- Supports the middle of a small robot's lower track run, so that a cable or door strip can't push it up into the battery housing.
- Datum: the wheel's axis and the track's centre plane, outward positive, in mm.
- It turns on a fixed ABS stub, Ø6 at its shoulder (+2.2) and tapering to Ø5.8 at its end (+15.6). A cover wall at about +16.1 closes the space.
- The track's inner face runs at radius 14.6 and is flat out to ±10.8. Lugs 8 wide run along its centre and stand 1.3 inward.
- Worst load: 53 N, when somebody leans on the robot while it stands on a strip. Speed: about 100 rpm.
- Dry rooms, no upkeep.
- 100,000 a year.

Acetal slides on an ABS stub without a bearing or upkeep, and it moulds in a simple tool parted at the back of the web.

The rim has to miss the lugs, so it runs from 4.7 to 10.8 mm outside the centre plane. Its radius of 14.5 mm is 0.1 mm less than the track's inner face: it idles on flat floor and takes load when something lifts the track.

The hub is much longer than the rim, 13.3 mm, and fills the stub between shoulder and cover wall with about 0.6 mm of end play. That length keeps the wheel upright, and spreads 53 N over 6 × 13.3 mm, or 0.7 MPa. The bore is 6.24 mm and narrows slightly outward with the stub. Rim and web are both 1.5 mm thick, so they cool evenly.

The part in FreeCAD (millimetres):

```python
"""Road wheel."""

import FreeCAD as App
import Part
from FreeCAD import Vector

TRACK_X = 36.2
SEAT_R = 14.6
SEAT_W = 21.6
GROOVE_W = 9
RIM = 1.5
STUB_D, STUB_X = 6, (38.4, 51.8)  # the road wheel's axle, from its shoulder to its end


def turned(corners):
    """A (x, radius) polygon, revolved about the x axis."""
    points = [Vector(x, radius, 0) for x, radius in corners]
    section = Part.Face(Part.makePolygon(points + points[:1]))
    return section.revolve(Vector(0, 0, 0), Vector(1, 0, 0), 360)


ROAD_RIM = (TRACK_X + GROOVE_W / 2 + 0.2, TRACK_X + SEAT_W / 2)


def make_road_wheel():
    """About its axle, with x from the robot's middle: the track's centre plane lies at TRACK_X. It runs beside the lugs, and carries the track's middle over cables and sills, clear of the battery's cup."""
    (r0, r1), (h0, h1), r, hole = ROAD_RIM, (STUB_X[0] + 0.1, STUB_X[1]), SEAT_R - 0.1, STUB_D / 2 + 0.12
    return turned([(r0, r), (r1 - 0.4, r - 0.06), (r1, r - 0.5), (r1, r - RIM), (r0 + RIM, r - RIM - 0.06), (r0 + RIM, hole + RIM), (h1, hole + RIM - 0.15), (h1, hole - 0.1),
                   (h0 + 0.3, hole), (h0, hole + 0.3), (h0, hole + RIM - 0.05), (r0, hole + RIM)])


result = make_road_wheel()
Part.show(result)
```
